- Three of these stand across the inside of a hollow steel column, 450 a year in all. They keep its plates from bulging and its section square.
- Space inside the column: 394 x 184 mm. The back plate goes on last, when the ribs can no longer be reached.
- Two of them sit close to folds in the column's inner wall, where the wall's force changes direction. That puts up to 25 kN across the rib, along its 394 mm length.
- Cables and a hose run up the column. From the rib's centre they lie within 90 mm along its length and 52 mm across.
- They are drawn through by hand after painting, with plugs not yet fitted.

A rib has to be stiff in its own plane and open in the middle. So it is a flat ring of 8 mm S235, 394 x 184 mm outside, cut by laser in one pass.

The window is 274 x 124 mm. Its half sizes of 137 and 62 mm clear the outermost cables by 47 and 10 mm, and leave a hand's room to pull them through. Corners have a radius of 10 mm.

The rims along the length are 30 mm wide. Two of them carry the 25 kN: 25,000 / (2 x 30 x 8) = 52 MPa. The end rims are 60 mm deep, because they bend as they gather the wall's force and lead it into the long rims.

The ring is welded to the front plate and both side walls while the column is open. The back plate only closes over it.

The part in CadQuery (millimetres):

```python
"""Column rib."""

import cadquery as cq

PLATE = 8
DEPTH = 200  # of column and beam
INSIDE = DEPTH - 2 * PLATE
COLUMN_W = 410
RIB_RIM = 30


def diaphragm(length, opening=0):
    rib = cq.Workplane("XY").rect(length, INSIDE).extrude(PLATE)
    if opening:
        window = (
            cq.Workplane("XY")
            .rect(opening, INSIDE - 2 * RIB_RIM)
            .extrude(PLATE)
            .edges("|Z")
            .fillet(10)
        )
        rib = rib.cut(window)
    return rib


def make_column_rib():
    return diaphragm(COLUMN_W - 2 * PLATE, COLUMN_W - 2 * PLATE - 4 * RIB_RIM)


result = make_column_rib()
```
